Please design the ring that joins a walking toy's body to its six legs. Datum: the upright axis, and the plane on which the gearbox's feet rest; angle 0 points sideways.

- Six leg swivels turn in it at radius 20, every 60 degrees from 0: journals of 4.6 mm, between a shoulder at −6.3 and a washer-head screw at +0.1.
- A lower plate hangs from it at radius 27.5, at 30, 150 and 270 degrees. Its 4.9 mm sockets end at −32 and take 2.3 mm screws from below.
- The gearbox drops through from above: 30.2 mm sideways, 24.8 fore and aft. Two 2.3 mm screws at 21.4 mm fore and aft clamp it, with a retainer at +2.4. It pulls up with 4 N.
- The torso's lip (bore 54.8, 2 mm thick) turns round it and must stop at 17 degrees each way. Notches at its sides are 21.6 wide, out to radius 30.3. The torso is 64 mm across outside.

Stay within radius 44. The legs swing 11 degrees either way. 200,000 a year.

Swivels, posts, waist bearing and gearbox seat must agree in position, so one ABS moulding carries them all on a 1.6 mm deck. Its opening is 31.4 by 25.4 mm, which passes the gearbox with 0.6 and 0.3 mm a side.

The swivels need length against tilting, so bosses under the deck make their bores 6.2 mm long, with at least 0.2 mm of play. A collar of 54 mm, 2.4 mm high, centres the torso with 0.4 mm all round and ends level with the retainer. Two keys beside it reach radius 29.7. Their flanks are angled to lie flat on the notches' sides at 17 degrees.

Three posts, 4.7 mm at the tip and drafted 0.6 degrees, go down to the plate and take the screws in 9 mm pilots. An outer rim of 37.3 mm radius surrounds the torso. Six skirt tabs hang between the legs; windows in the deck let the mould's core reach their inner faces without slides.

The model, in CadQuery:

```python
"""Top ring. The gearbox's feet rest at z = 59.2 (DECK_Z), so heights here are 59.2 mm more than in the brief.
x points to the toy's left, at angle 0, and y to its back."""

import math
import cadquery as cq

WALL, THIN, RIB = 1.6, 1.4, 1.2
DRAFT, LEAD_IN = 0.7, 0.3
PLAY = 0.2
PILOT_D = 1.8
CLEAR_D = 2.5
RIM_R, RIM_Z, BAND_R, BAND_Z, DECK_UNDER_Z = 37.3, 67, 35.5, 62, 57.6
DECK_Z = DECK_UNDER_Z + WALL
COLLAR_R = 27
COLLAR_Z = 61.6
WAIST_STOP, KEY_R, LIP_NOTCH_Y = 17, 29.7, 10.8  # two keys of the deck end the twist in notches of the torso's lip
TAB_Z, TAB_R, TAB_TOP_W, TAB_W = 40.7, 29.2, 14.6, 11
POST_R, POST_D, POST_Z, POST_ANGLE = 27.5, 4.7, 27.2, 30
MOUNT_Y = 21.4
LEGS = 6
SWIVEL_R = 20
SWIVEL_D = 4.6
SWIVEL_Z = 53
SHAFT_L = 30
Z = cq.Vector(0, 0, 1)


def tan(degrees):
    return math.tan(math.radians(degrees))


def polar(r, degrees):
    return r * math.cos(math.radians(degrees)), r * math.sin(math.radians(degrees))


def peg(root, way, d, length, draft=DRAFT):
    """A boss, peg or core pin: d across at its tip, and wider by the draft toward its root."""
    return cq.Solid.makeCone(d / 2 + length * tan(draft), d / 2, length, cq.Vector(*root), way)


def pilot(mouth, way, depth):
    """The cored hole of a thread-forming screw."""
    return peg(mouth, way, PILOT_D - depth * tan(0.7), depth, 0.7)


def turned(*outline):
    """A round body about z from the corners of its half section."""
    return cq.Workplane("XZ").polyline(list(outline)).close().revolve(360, (0, 0, 0), (0, 1, 0))


def about_z(body, degrees):
    return body.rotate((0, 0, 0), (0, 0, 1), degrees)


def leg_angles():
    return [360 / LEGS * k for k in range(LEGS)]


def post_places():
    return [polar(POST_R, POST_ANGLE + 120 * k) for k in range(3)]


def tab_room():
    """The window in the deck through which the mould reaches the inner face of a skirt tab."""
    bowl = turned((COLLAR_R + 0.1, DECK_Z + 1), (COLLAR_R + 0.35, TAB_Z + 2.3), (TAB_R - 0.7, TAB_Z + 2.3), (BAND_R - WALL, DECK_UNDER_Z),
                  (BAND_R - WALL + 0.05, DECK_Z + 1))
    block = (
        cq.Workplane("XY")
        .box(20, TAB_TOP_W + 0.4, RIM_Z - TAB_Z, centered=(False, True, False))
        .translate((20, 0, TAB_Z))
    )
    return bowl.intersect(block)


def waist_key():
    """Each flank lies flat on a side of its notch at the end of the twist."""
    flank = [polar(r, math.degrees(math.asin(LIP_NOTCH_Y / r)) - WAIST_STOP) for r in (COLLAR_R - 0.4, KEY_R)]
    outline = flank + [(x, -y) for x, y in flank[::-1]]
    return cq.Workplane("XY", origin=(0, 0, DECK_Z)).polyline(outline).close().extrude(COLLAR_Z - PLAY - DECK_Z)


def skirt_tab():
    lean = 0.08
    outline = (
        cq.Sketch()
        .polygon([(-TAB_W / 2, TAB_Z - 0.1), (TAB_W / 2, TAB_Z - 0.1), (TAB_TOP_W / 2, DECK_Z), (-TAB_TOP_W / 2, DECK_Z),
                  (-TAB_W / 2, TAB_Z - 0.1)])
        .vertices("<Y")
        .fillet(1.5)
    )
    block = cq.Workplane("YZ").workplane(offset=20).placeSketch(outline).extrude(20)
    return turned((COLLAR_R + 0.5, TAB_Z), (TAB_R, TAB_Z), (BAND_R - lean, DECK_UNDER_Z), (BAND_R - 1, DECK_UNDER_Z + 0.5),
                  (COLLAR_R + 0.3, DECK_UNDER_Z + 0.5)).intersect(block)


def make_top_ring():
    """Rim, deck and skirt tabs; the deck carries the swivels, the gearbox and the waist's collar."""
    lean = 0.08
    ring = turned((0, DECK_UNDER_Z), (BAND_R - lean, DECK_UNDER_Z), (BAND_R, BAND_Z), (RIM_R - lean, BAND_Z), (RIM_R, RIM_Z), (RIM_R - THIN, RIM_Z),
                  (RIM_R - THIN - lean, BAND_Z + THIN),
                  (BAND_R - WALL + 0.2, BAND_Z + THIN), (BAND_R - WALL + 0.1, DECK_Z), (COLLAR_R, DECK_Z), (COLLAR_R, COLLAR_Z),
                  (COLLAR_R - RIB, COLLAR_Z), (COLLAR_R - RIB, DECK_Z), (0, DECK_Z))

    tab = skirt_tab()
    for a in leg_angles():
        ring = ring.union(about_z(tab, a + POST_ANGLE))
    for a in (0, 180):
        ring = ring.union(about_z(waist_key(), a))

    r = POST_D / 2
    post = turned((0, DECK_UNDER_Z), (r + (DECK_UNDER_Z - POST_Z) * tan(0.6), DECK_UNDER_Z), (r, POST_Z + LEAD_IN),
                  (r - LEAD_IN, POST_Z), (0, POST_Z))
    for x, y in post_places():
        ring = ring.union(post.translate((x, y, 0))).cut(pilot((x, y, POST_Z), Z, 9))

    room = tab_room()
    for a in leg_angles():
        ring = ring.cut(about_z(room, a + POST_ANGLE))

    for a in leg_angles():
        x, y = polar(SWIVEL_R, a)
        ring = ring.union(peg((x, y, DECK_UNDER_Z), -Z, SWIVEL_D + 3, DECK_UNDER_Z - SWIVEL_Z))
        ring = ring.cut(peg((x, y, DECK_Z + 1), -Z, SWIVEL_D + PLAY, DECK_Z + 2 - SWIVEL_Z, 0.5))

    deck = cq.Workplane("XY", origin=(0, 0, DECK_UNDER_Z))
    opening = deck.rect(SHAFT_L + 1.4, 25.4).extrude(WALL).edges("|Z").fillet(1)
    screws = deck.pushPoints([(0, -MOUNT_Y), (0, MOUNT_Y)]).circle(CLEAR_D / 2).extrude(WALL)
    return ring.cut(opening).cut(screws)


result = make_top_ring()
```
